Close the top of a 1.3 kg slide-in battery and hang it on its machine. x from the rail's middle, y back from the machine's front, z up from the floor.

Below is the case: rim at z 78.5, x -28 to 26, y 14 to 218, corners R14 front and R6 rear, wall 2.4, gasket squeezed to 2.1. Two 2.9 mm screws come up at (9.5, 26.5) and (9.5, 205) through bosses ending at z 68.5.

Above is a T-rail, y 30 to 160: head 32 × 4 from z 83, neck 24. The machine's plates begin at z 92. A power socket, 16 wide, 7 high and 16 long, faces forward at y 162, z 83, and is potted into its seat, which keeps rain from the cells.

The battery goes in from the rear. There, a 12 mm keeper pin stands out of the plate at y 218, z 104, grooved at y 232. A plunger in a 10 × 12.7 insert enters it from below.

Rain; 10 g knocks; 200 a year.

T-slot and socket seat open to the front, the slot drains to the sides, and the lug has crossing bores. A mould would need several slides, too much for 200 a year, so the lid is printed in PA12 powder, which is tough enough for knocks.

The slot has 0.3 mm of play round the rail, and its mouth flares by 2.5 mm over 14 mm to find it. The lips over the rail's head are 4.2 mm thick. Ten g on 1.3 kg is 128 N; along 130 mm of rail that bends them with under 1 MPa. The top ends at z 91.5, just under the plates. Rain leaves the slot's blind end through openings at both sides.

A rib 2 mm deep fits inside the case's rim and centres the lid. Two bosses reach down to the screws, with O-ring seats in their ends.

Behind the plate, a lug 20 mm wide and 22 mm long slips over the keeper, stops the slide and holds the plunger's insert. The insert's hole is 9.6 mm, so the knurl melts 0.2 mm into the plastic all round. In a hole of 10 mm, the insert's own size, it would have nothing to melt into, and insert and plunger could drop out and free the battery. Hollows underneath save powder.

The model, in CadQuery:

```python
"""Battery lid."""

import cadquery as cq

BASE = 92
DEPTH = 218
PACK_LEFT = -28
PACK_FRONT = 14
PACK_FRONT_R = 14
PACK_REAR_R = 6
PACK_SIDE = [(0, 20.3), (4, 22.3), (66, 23.4), (75, 25.9), (78.5, 26)]  # height and x of its right side
PACK_TOP, LID_TOP, LID_RIGHT = PACK_SIDE[-1][0], BASE - 0.5, 28.5
PACK_WALL = 2.4
LIP_DEEP = 2
LIP_W = 1.5
LID_PLAY = 0.3
PACK_SCREWS = [(9.5, 26.5), (9.5, 205)]
PACK_SEAT = 66
PACK_SEAT_T = 2.5
LID_BOSS_D = 9.5
RAIL_TO = 160
RAIL_Z = 83
RAIL_HEAD = 32
RAIL_HEAD_T = 4
RAIL_NECK = 24
RAIL_PLAY = 0.3
MOUTH_FLARE = 2.5
MOUTH_L = 14
PLUG_SEAL_SET = 2
PLUG_W, PLUG_T, PLUG_L, PACK_PLUG_AT = 16, 7, 16, RAIL_TO + PLUG_SEAL_SET
LID_DRAIN = (5, 4, 0.7)  # across the T-slot's blind end: width, height, and depth under the slot's floor
PACK_GASKET_SET = 2.1
O_RING_SET = 1.2
O_RING_SEAT_D = 6.6
LID_HOLLOWS, LID_ROOF = [(-23.5, 30, -19, 154), (-23.5, 166, -10.5, 212), (10.5, 166, 20, 197)], 2.5
LUG_W, LUG_T, LOCK_H = 20, 22, 12
KEEPER_D = 12
KEEPER_NECK_D = 6
KEEPER_AT = 14
PLUNGER_D = 8
PLUNGER_TRAVEL = 4
PLUNGER_THREAD = 15
INSERT_HOLE_D, INSERT_L = 9.6, 12.7  # the plunger screws into a heat-set insert of 10, whose knurl melts into the hole's wall
LUG_FOOT = LOCK_H - KEEPER_NECK_D / 2 - 0.1 - PLUNGER_TRAVEL - PLUNGER_THREAD


def pack_section(right, inset=0, shrink=0):
    x, y = PACK_LEFT + inset, PACK_FRONT + inset
    width, depth = right - x, DEPTH - inset - y
    return (
        cq.Sketch()
        .push([(x + width / 2, y + depth / 2)])
        .rect(width, depth)
        .reset()
        .vertices("<Y")
        .fillet(PACK_FRONT_R - shrink)
        .reset()
        .vertices(">Y")
        .fillet(PACK_REAR_R - shrink)
        .reset()
    )


def room_section(right, inset=0):
    return pack_section(right - PACK_WALL - inset, PACK_WALL + inset, PACK_WALL + inset)


BOSS_TOP = PACK_SEAT + PACK_SEAT_T


def at(x, y, z):
    return cq.Workplane("XY", origin=(x, y, z))


def mouth_section(workplane, flare):
    head = RAIL_HEAD / 2 + RAIL_PLAY + flare
    neck = RAIL_NECK / 2 + RAIL_PLAY + flare
    bottom = RAIL_Z - RAIL_PLAY - flare / 3
    shoulder = bottom + RAIL_HEAD_T + 2 * RAIL_PLAY + 4 * flare / 3
    top = RAIL_Z + 20
    return workplane.polyline([
        (-head, bottom), (head, bottom), (head, shoulder), (neck, shoulder),
        (neck, top), (-neck, top), (-neck, shoulder), (-head, shoulder),
    ]).close()


def make_battery_lid():
    pack_right = PACK_SIDE[-1][1]
    lid = (
        cq.Workplane("XY")
        .placeSketch(
            pack_section(pack_right).moved(cq.Location(cq.Vector(0, 0, PACK_TOP + PACK_GASKET_SET))),
            pack_section(LID_RIGHT).moved(cq.Location(cq.Vector(0, 0, LID_TOP - 5))),
            pack_section(LID_RIGHT).moved(cq.Location(cq.Vector(0, 0, LID_TOP))),
        )
        .loft(ruled=True)
    )

    # the lip
    lip_bottom = PACK_TOP - LIP_DEEP
    lip = at(0, 0, lip_bottom).placeSketch(room_section(pack_right, LID_PLAY)).extrude(LIP_DEEP + PACK_GASKET_SET)
    lip = lip.cut(at(0, 0, lip_bottom).placeSketch(room_section(pack_right, LID_PLAY + LIP_W)).extrude(LIP_DEEP))
    lid = lid.union(lip)

    # the screw bosses
    lid = lid.union(at(0, 0, BOSS_TOP).pushPoints(PACK_SCREWS).circle(LID_BOSS_D / 2).extrude(PACK_TOP - BOSS_TOP))
    lid = lid.cut(at(0, 0, BOSS_TOP).pushPoints(PACK_SCREWS).circle(1.15).extrude(12))
    lid = lid.cut(at(0, 0, BOSS_TOP).pushPoints(PACK_SCREWS).circle(O_RING_SEAT_D / 2).extrude(O_RING_SET))

    for x0, y0, x1, y1 in LID_HOLLOWS:
        lid = lid.cut(at(x0, y0, PACK_TOP).box(x1 - x0, y1 - y0, LID_TOP - LID_ROOF - PACK_TOP, centered=False))

    # the T-slot
    along = (True, False, False)
    slot = at(0, 0, RAIL_Z - RAIL_PLAY)
    lid = lid.cut(slot.box(RAIL_HEAD + 2 * RAIL_PLAY, PACK_PLUG_AT, RAIL_HEAD_T + 2 * RAIL_PLAY, centered=along, combine=False))
    lid = lid.cut(slot.box(RAIL_NECK + 2 * RAIL_PLAY, PACK_PLUG_AT, 20, centered=along, combine=False))

    # its mouth
    mouth = mouth_section(cq.Workplane("XZ", origin=(0, PACK_FRONT, 0)), MOUTH_FLARE)
    mouth = mouth_section(mouth.workplane(offset=-MOUTH_L, origin=(0, PACK_FRONT, 0)), 0).loft(ruled=True)
    lid = lid.cut(mouth)

    # rain leaves the slot at both sides
    lid = lid.cut(
        at(0, PACK_PLUG_AT - LID_DRAIN[0], RAIL_Z - RAIL_PLAY - LID_DRAIN[2])
        .box(4 * LID_RIGHT, LID_DRAIN[0], LID_DRAIN[1], centered=along)
    )
    # the plug's seat
    lid = lid.cut(at(0, PACK_PLUG_AT, RAIL_Z - 0.1).box(PLUG_W + 0.2, PLUG_L, PLUG_T + 0.2, centered=along))
    # the well for its leads
    lid = lid.cut(
        at(0, PACK_PLUG_AT + PLUG_L, PACK_TOP).box(PLUG_W - 4, 18.5, RAIL_Z + PLUG_T - PACK_TOP, centered=along)
    )

    # the lug goes over the keeper, and carries the plunger under it
    lug = (
        cq.Workplane("XZ", origin=(0, DEPTH, BASE + LOCK_H))
        .moveTo(-LUG_W / 2, 0)
        .threePointArc((0, LUG_W / 2), (LUG_W / 2, 0))
        .lineTo(LUG_W / 2, LUG_FOOT - LOCK_H)
        .lineTo(-LUG_W / 2, LUG_FOOT - LOCK_H)
        .close()
        .extrude(-LUG_T)
    )
    lid = (
        lid.union(lug)
        .copyWorkplane(cq.Workplane("XZ", origin=(0, DEPTH, BASE + LOCK_H)))
        .cskHole(KEEPER_D + 2 * RAIL_PLAY, KEEPER_D + 2 * (RAIL_PLAY + 1), 90, depth=LUG_T)
    )
    lid = lid.cut(at(0, DEPTH + KEEPER_AT, BASE + LUG_FOOT).circle(INSERT_HOLE_D / 2).extrude(INSERT_L))
    lid = lid.cut(at(0, DEPTH + KEEPER_AT, BASE + LUG_FOOT).circle(PLUNGER_D / 2 + RAIL_PLAY).extrude(LOCK_H - LUG_FOOT))
    return lid


result = make_battery_lid()
```
